This part carries a prosthetic thumb and the servo that swings both by 90 degrees; 50 a year. The swing axis is x, and the servo's ears rest at x = 0. Its case reaches x = 15.9, spans z = -6.1 to 16.7 and is 12.2 mm wide; its ear screws, 2 mm, stand at z = -8.6 and 19.2. In front, a fixed 3 mm pin on the axis reaches back to x = 16.25 from a post at x = 19.25. The thumb's fork, 13.2 mm inside, hinges about y at x = 13, z = 25.5, on a 3 mm pin pressed in from +y as far as y = 1.1. From -y comes a lock dog with twelve lugs between radii 5.4 and 7, which slides in to y = -0.9 on a spring 6.2 mm wide, fitted from y = -6 to 1. A pinch puts 6 N on the thumb, 47 mm from the hinge. Below the axis, stay within 12.7 mm radius.

The servo fills the middle, so the base is a frame round it: a block above the case, a front wall from x = 16.15 to 19, and a 1.5 mm strap along one side to a foot behind the lower ear. The front wall turns on the fixed pin in a 3.2 mm hole.

The hinge lug is 16.8 mm round and 12.6 mm wide, which leaves 0.3 mm to each side of the fork. Twelve grooves guide the dog with 0.2 mm of play and keep 1.2 mm of wall outside them. The pinch makes 0.28 N m, or 45 N at the lugs' mean radius, spread over twelve. The spring's bore ends at y = 1, and beyond it the hinge pin is gripped over 5.2 mm.

Blind grooves and the thin strap in one piece suit sintered nylon. The pin's hole is printed at 2.77 mm and reamed to 2.97 for a press fit.

The part in CadQuery (millimetres):

```python
"""Thumb base."""

import math
import cadquery as cq

GAP = 0.25  # at both ends of the servo's case and in front of it
INTERFERENCE = 0.03  # of a reamed press fit
REAM_STOCK = 0.2  # the hinge pin's hole is drawn as printed, so much under its reamer of 2.97
UNDERSIZE = INTERFERENCE + REAM_STOCK
SHAFT = 3
SHAFT_RUN = 3.2
PILOT = 1.6
SHAFT_PRESS = SHAFT - UNDERSIZE
MICRO = dict(length=22.8, width=12.2, down=15.9, axis=6.1, pitch=27.8)
EAR = 2.5
THUMB_HINGE = (13, 25.5)
THUMB_BEND = 30
TONGUE = 6.3
TONGUE_R = 8.4
THUMB_FRONT = 19
THUMB_DOG = dict(step=THUMB_BEND, root=5.4, tip=7, lands=(0.95, 1.1), travel=2.7, length=5.4, spring=3)
DOG_PLAY = 0.2  # all round the lugs where they slide
LOCK_SPRING_D = 6.2
LOCK_FITTED = 7
THUMB_DOG_Y = -TONGUE - THUMB_DOG["travel"]


def polar(r, angle):
    return r * math.cos(math.radians(angle)), r * math.sin(math.radians(angle))


def side_view(y, about=(0, 0)):
    """A workplane in (x, z) at y, which extrudes toward -y."""
    return cq.Workplane("XZ", origin=(about[0], y, about[1]))


def serration(plane, dog):
    """A dog's outline of plain lugs, with arcs between corners of one radius."""
    root, tip, step = dog["root"], dog["tip"], dog["step"]
    crown = math.degrees(dog["lands"][0] / tip) / 2
    foot = (step - math.degrees(dog["lands"][1] / root)) / 2
    profile = plane.moveTo(*polar(root, -foot))
    for middle in range(0, 360, step):
        profile = (
            profile.lineTo(*polar(tip, middle - crown))
            .threePointArc(polar(tip, middle), polar(tip, middle + crown))
            .lineTo(*polar(root, middle + foot))
            .threePointArc(polar(root, middle + step / 2), polar(root, middle + step - foot))
        )
    return profile.close()


low, high, side = -MICRO["axis"] - GAP, MICRO["length"] - MICRO["axis"] + GAP, MICRO["width"] / 2 + 0.2
front = MICRO["down"] + GAP

base = (
    side_view(TONGUE)
    .polyline([(0, high), (front, high), (front, 0), (THUMB_FRONT, 0), (THUMB_FRONT, 22), (0, 22)])
    .close()
    .extrude(2 * TONGUE)
)
foot_of_front = (
    cq.Workplane("YZ", origin=(front, 0, 0))
    .moveTo(-TONGUE, 1)
    .lineTo(-TONGUE, -6)
    .lineTo(0, -6)
    .spline([(4.4, -4.3), (TONGUE, 0)], includeCurrent=True)
    .lineTo(TONGUE, 1)
    .close()
    .extrude(THUMB_FRONT - front)
)
tongue = side_view(TONGUE, THUMB_HINGE).circle(TONGUE_R).extrude(2 * TONGUE)

# strap along the servo to its lower ear
strap = cq.Workplane("XY").box(THUMB_FRONT, 1.5, 9, centered=False).translate((0, -side - 1.5, -6))
lower_ear = (
    cq.Workplane("YZ")
    .polyline([
        (-side - 1.5, -6), (-side, -6), (-side, low), (2.6, low),
        (2.6, -11), (-2.6, -11), (-side - 1.5, -8),
    ])
    .close()
    .extrude(7)
)
base = base.union(foot_of_front).union(tongue).union(strap).union(lower_ear)

# pilot holes for the servo's ears
middle = MICRO["length"] / 2 - MICRO["axis"]
pilots = (
    cq.Workplane("YZ", origin=(-EAR, 0, 0))
    .pushPoints([(0, middle + end * MICRO["pitch"] / 2) for end in (-1, 1)])
    .circle(PILOT / 2)
    .extrude(8.6)
)
shaft_run = cq.Workplane("YZ", origin=(front, 0, 0)).circle(SHAFT_RUN / 2).extrude(THUMB_FRONT - front)
base = base.cut(pilots).cut(shaft_run)

# socket of the dog, its spring and the hinge's shaft
socket_depth = THUMB_DOG["length"] + THUMB_DOG["travel"]
socket = (
    serration(side_view(THUMB_DOG_Y + socket_depth, THUMB_HINGE), THUMB_DOG)
    .offset2D(DOG_PLAY, "intersection")
    .extrude(socket_depth)
)
spring_depth = THUMB_DOG["spring"] + LOCK_FITTED
spring = (
    side_view(THUMB_DOG_Y + spring_depth, THUMB_HINGE)
    .circle((LOCK_SPRING_D + 0.6) / 2)
    .extrude(spring_depth)
)
shaft = side_view(TONGUE, THUMB_HINGE).circle(SHAFT_PRESS / 2).extrude(TONGUE + 1)

result = base.cut(socket).cut(spring).cut(shaft)
```
